A vision sensor of 170 g rides beside the gripper on a robot's tool flange, and needs something to carry it. Take the flange's axis as datum, with the sensor toward −x. The carrier is clamped between the flange, 40 mm across, and a tool adapter whose 20 mm spigot is 7 mm long and must still enter the flange by 2 mm. Four M5 screws pass on a 31.5 mm circle at −75°, 15°, 105° and 195°, and a 5 mm pin at −120°. The sensor is 41 × 52 mm, centred at (−86, −8) mm, with M4 threads at (−86, −22) and (−86, 6). When the wrist tilts, the forearm passes close by, so between x = −23 and −65 mm nothing may lie below y = −5 mm. The flange spins at up to 1,445°/s. One per robot makes 1,000 a year.

The sensor's view must not shift against the gripper, so the carrier is one flat plate located by the spigot and the pin, both in reamed holes. At 4 mm thick it leaves 3 mm of spigot in the flange.

The plate is a 40 mm disc, an arm, and a pad of 24 × 56 mm under the sensor. The arm is 22 mm wide and lies almost wholly to one side, from y = −2 to 20 mm, which leaves the other side free for the forearm. From the disc's edge to the sensor's centre is 66 mm. The weight of 1.7 N bends the arm by 1.7 × 66³ / (3 × 71,000 × 117) = 0.02 mm. Spinning at full speed pulls outward with 0.17 × 25.2² × 0.086 = 9 N, which is little for this section.

I choose 7075-T6, as its high yield helps the thin arm survive a knock without a set. It is laser cut, drilled and reamed in a jig, and anodised.

The part in FreeCAD (millimetres):

```python
"""Box bracket."""

import math
import FreeCAD as App
import Part
from FreeCAD import Vector

CLEAR = {2.5: 2.9, 3: 3.4, 4: 4.5, 5: 5.5, 6: 6.6, 8: 9, 12: 13.5}
CENTRE = ((0, 0),)


def circle_of(pcd, count, start=0):
    return tuple((pcd / 2 * math.cos(a), pcd / 2 * math.sin(a)) for a in (math.radians(start + 360 * k / count) for k in range(count)))


FLANGE_D = 40
FLANGE_BORE = 20
FLANGE_PCD = 31.5
TOOL_TURN = 120  # on the flange, so that its cable loop winds alike both ways
TOOL_SCREWS, TOOL_PIN = circle_of(FLANGE_PCD, 4, 45 - TOOL_TURN), circle_of(FLANGE_PCD, 1, -TOOL_TURN)
BRACKET_T = 4
BRACKET_ARM_W = 22
BOX_AT = (-86, -8)
BOX_SCREWS = ((BOX_AT[0], BOX_AT[1] - 14), (BOX_AT[0], BOX_AT[1] + 14))


def flat_piece(outline, thickness, holes):
    """Extrudes the outline and drills (points, diameter) holes through it."""
    piece = outline.extrude(Vector(0, 0, thickness))
    drills = [Part.makeCylinder(d / 2, thickness + 2, Vector(x, y, -1)) for points, d in holes for x, y in points]
    return piece.cut(drills)


BOX_BRACKET_HOLES = [(CENTRE, FLANGE_BORE), (TOOL_PIN, 5), (TOOL_SCREWS, CLEAR[5]), (BOX_SCREWS, CLEAR[4])]


def box_bracket_outline():
    r, fillet = 6, 1.5
    flange_r = FLANGE_D / 2
    left, right = BOX_AT[0] - 12, BOX_AT[0] + 12
    top = flange_r
    bottom = 2 * BOX_AT[1] - flange_r
    fillet_y = top - BRACKET_ARM_W - fillet
    # The fillet between arm and flange touches the flange at this angle below -x
    touch = math.degrees(math.asin(-fillet_y / (flange_r + fillet)))
    fillet_x = -(flange_r + fillet) * math.cos(math.radians(touch))

    # Centre x, y, radius, start and end angle; straight lines join the arcs
    arcs = [
        (left + r, top - r, r, 90, 180),
        (left + r, bottom + r, r, 180, 270),
        (right - r, bottom + r, r, 270, 360),
        (right + fillet, fillet_y, fillet, 180, 90),
        (fillet_x, fillet_y, fillet, 90, touch),
        (0, 0, flange_r, 180 + touch, 450),
    ]
    edges = []
    last = Vector(0, top, 0)
    for x, y, radius, start, end in arcs:
        p1, p2, p3 = [Vector(x + radius * math.cos(a), y + radius * math.sin(a), 0)
                      for a in (math.radians(start), math.radians((start + end) / 2), math.radians(end))]
        if last.distanceToPoint(p1) > 1e-6:
            edges.append(Part.LineSegment(last, p1).toShape())
        edges.append(Part.Arc(p1, p2, p3).toShape())
        last = p3
    return Part.Face(Part.Wire(edges))


result = flat_piece(box_bracket_outline(), BRACKET_T, BOX_BRACKET_HOLES)
Part.show(result)
```
